A 12 mm cross pin joins a leg to its swivel. One end has a head; the other needs a removable stop, which is this part. It also has to pull the pin tight, so that the pin cannot turn or creep in its fork.

Take the floor of the recess in the fork's cheek as datum. The recess is 14 mm across and 5 mm deep, round the 12 mm pin hole. The pin's end lies 0.2 mm below the floor and has an M4 thread 10.5 mm deep. Nothing may stand out of the recess, since cables and hands pass close by. The needle bearings are greased through that thread, so it must be easy to open. Each machine has twelve such pins, so 480 a year.

A plain disc does it: 13.7 across, 3 thick, with a 4.5 hole countersunk for an M4 flat-head screw. The countersink is 2.2 deep, so the head lies flush and everything stays 2 mm below the cheek.

The disc rests on the recess floor, on a ring 0.55 mm wide between the pin hole and its own bevelled edge. Because the pin ends 0.2 short of that floor, the screw draws the pin's far head against the other cheek and clamps it. If the disc touched the pin first, the screw would only tighten the two together and leave them loose in the fork.

A clamping force of 3 kN presses on that ring's 21.7 mm² with 138 MPa, which free-cutting steel stands. The disc is drilled, countersunk and parted off the bar in one go, then faced. Both rims are bevelled by 0.3; the inner bevel keeps the disc clear of the recess corner.

The model, in build123d:

```python
"""Pin cap."""

from build123d import *

CLEAR = {3: 3.4, 4: 4.5, 5: 5.5, 6: 6.6, 8: 9, 10: 11}
COUNTERSINK = {3: 6.72, 4: 8.96}  # ISO 10642
PIN_HEAD_D = 13.7
PIN_HEAD_T = 3
PIN_M = 4


def flat(point):
    return point.X, point.Y


BELOW = (Align.CENTER, Align.CENTER, Align.MAX)


def outline(corners):
    """(radius, z) round a half section whose corners are (diameter, z) or (diameter, z, chamfer)."""
    points = [Vector(corner[0] / 2, corner[1]) for corner in corners]
    result = []
    for k, corner in enumerate(corners):
        if len(corner) == 2:
            result.append(points[k])
        else:
            result += [points[k] + (points[(k + step) % len(points)] - points[k]).normalized() * corner[2] for step in (-1, 1)]
    return [flat(p) for p in result]


def half_section(corners):
    with BuildSketch(Plane.XZ) as sketch:
        Polygon(*outline(corners), align=None)
    return sketch.sketch


def sink(diameter, mouth):
    Cone(diameter / 2, mouth / 2, (mouth - diameter) / 2, align=BELOW, mode=Mode.SUBTRACT)


PIN_CAP = [(PIN_HEAD_D, 0, 0.3), (PIN_HEAD_D, PIN_HEAD_T, 0.3), (CLEAR[PIN_M], PIN_HEAD_T), (CLEAR[PIN_M], 0)]

with BuildPart() as part:
    revolve(half_section(PIN_CAP), Axis.Z)
    with Locations((0, 0, PIN_HEAD_T)):
        sink(CLEAR[PIN_M], COUNTERSINK[PIN_M])

result = part.part
```
